In a small vane air motor, oiled air at up to 5 bar crosses from the rear cap into the motor's end plate, and a seal is needed at that joint, 1,000 a year at one per motor. Measured from the motor's axis, the cap has a pocket 0.75 mm deep and 4.6 mm wide with round ends, whose centreline is an arc of 7 mm radius over 105 degrees; a 3.2 mm air drilling opens into it, centred on one end of that arc. Facing it on the same arc, the end plate has an open groove 2.8 mm wide and 4 mm deep, and cap and plate are clamped metal to metal around the pocket.

The seal has to close the rim of a curved groove and let air through at one end only. Nitrile rubber stands the oil in the air. The shape is flat, so it is laser cut from sheet, and 1,000 a year need no mould.

The sheet is 1 mm thick. The metal faces stop the clamping at the pocket's 0.75 mm, so the squeeze is 0.25 / 1 = 25%, however hard the cap is tightened. A sheet 0.1 mm thinner would still keep 0.15 / 0.9 = 17%.

The outline fills the pocket, which locates it and leaves (4.6 - 2.8) / 2 = 0.9 mm of sealing land on each side of the groove. The only opening is a 3.2 mm round hole that matches the drilling. It is wider than the groove, so beside it the land narrows to (4.6 - 3.2) / 2 = 0.7 mm. A slot along the whole groove would leave two limp strips 0.9 mm wide, awkward to lay in place. Elsewhere the rubber simply roofs the groove, and the air pressure pushes it against the pocket's floor.

CAD program (CadQuery, mm):

```python
"""Gasket."""

from math import cos, radians, sin
import cadquery as cq

KIDNEY_START, PORT_R, PORT_ANGLE = -45, 7, 60
GASKET_W = 4.6
GASKET_T = 1
INLET_PORT = 3.2


def polar(r, angle):
    return r * cos(radians(angle)), r * sin(radians(angle))


def kidney(width):
    """The outline of a round-ended arc about the motor's axis, starting at the air drilling."""
    first, last = 180 - PORT_ANGLE, 180 - KIDNEY_START
    middle = (first + last) / 2
    inner, outer = PORT_R - width / 2, PORT_R + width / 2

    def end_tip(angle, direction):
        x, y = polar(PORT_R, angle)
        dx, dy = polar(width / 2, direction)
        return x + dx, y + dy

    return (
        cq.Workplane("XY")
        .moveTo(*polar(outer, first))
        .threePointArc(polar(outer, middle), polar(outer, last))
        .threePointArc(end_tip(last, last + 90), polar(inner, last))
        .threePointArc(polar(inner, middle), polar(inner, first))
        .threePointArc(end_tip(first, first - 90), polar(outer, first))
        .close()
    )


result = (
    kidney(GASKET_W)
    .moveTo(*polar(PORT_R, 180 - PORT_ANGLE))
    .circle(INLET_PORT / 2)
    .extrude(GASKET_T)
)
```
